On a firefighting robot, water leaves a horizontal supply pipe upward into a shut-off valve. This short connector joins them. Heights are from the supply pipe's axis.

- Supply pipe: stainless, 88.9 mm outside, 4 mm wall, with a 59.9 mm hole cut in its top.
- Valve: held by a G 2 union nut that reaches down to 60 mm. Its flat gasket, 57 mm outside and 50 inside, seats at 80 mm.
- The nut must run freely, and its spanner must clear the joint at the supply pipe.
- Flow: 2,000 L/min at 10 bar, 14 at most. The valve weighs 3.5 kg and shakes with the machine. On it stand a riser and a hose end, together 2.7 kg and up to 400 mm high, and then the water hose.
- The inside is never painted.
- 40 a year.

The joint at the bottom is permanent and the one at the top is not, so this is a weld-in pipe end with an outside thread. I turn it from thick 304 tube, which saves drilling out a solid bar.

It is 58 mm long, from 22 to 80 mm above the axis. At the sides of the hole the supply pipe's inner face drops to 27 mm, so the foot stands through the wall all round and the weld has metal everywhere.

The upper 25 mm carry the full G 2 thread, down to 55 mm above the axis. With 20 mm it would end level with the nut's mouth, and the nut would bind on the run-out before it pressed the gasket home. The model doesn't draw the thread; a comment there gives its length. Between the supply pipe's top at 44 mm and the nut at 60 there are 16 mm for the weld and the spanner, of which the thread leaves 11 for its run-out and the weld. The bore is 50 mm, the same as the gasket's. Under the thread 3.3 mm of wall remain: 1.4 MPa x 25 / 3.3 is 11 MPa. Shaking adds no more than that. I assume 5 g, with the valve 55 mm above the thread's lower end and some 4 kg of riser, hose end, water and hose 265 mm above it: 49 m/s² x (3.5 x 0.055 + 4 x 0.265) is 61 N m, or 9 MPa on the 7,000 mm³ section modulus under the thread. Even trebled by the thread's notch, that is far below the 200 MPa or so at which 304 yields.

The model, in OpenSCAD:

```openscad
// Jet nipple. z = 0 is its foot, 22 mm above the supply pipe's axis, and z points up; HEADER_Z and VALVE_Z are heights on the robot.

$fn = 96;

HEADER_Z = 700;
JET_RISER = [958, 59.6];
PIPE_THREAD_L = 20; // here from the nut's mouth up to the gasket's seat; the nipple's own thread is longer
VALVE_Z = [760, 862];

NIPPLE_FOOT = HEADER_Z + 22;
NIPPLE_L = VALVE_Z[0] + PIPE_THREAD_L - NIPPLE_FOOT;
d = JET_RISER[1];
length = NIPPLE_L;
wall = 5;
bore = round(d) - 2 * wall;
edge = 1.5;

// The G 2 thread is not drawn: 25 mm of full thread, from the top down to z = 33
rotate_extrude()
    polygon([
        [bore / 2, 0],
        [d / 2 - edge, 0],
        [d / 2, edge],
        [d / 2, length - edge],
        [d / 2 - edge, length],
        [bore / 2, length]
    ]);
```
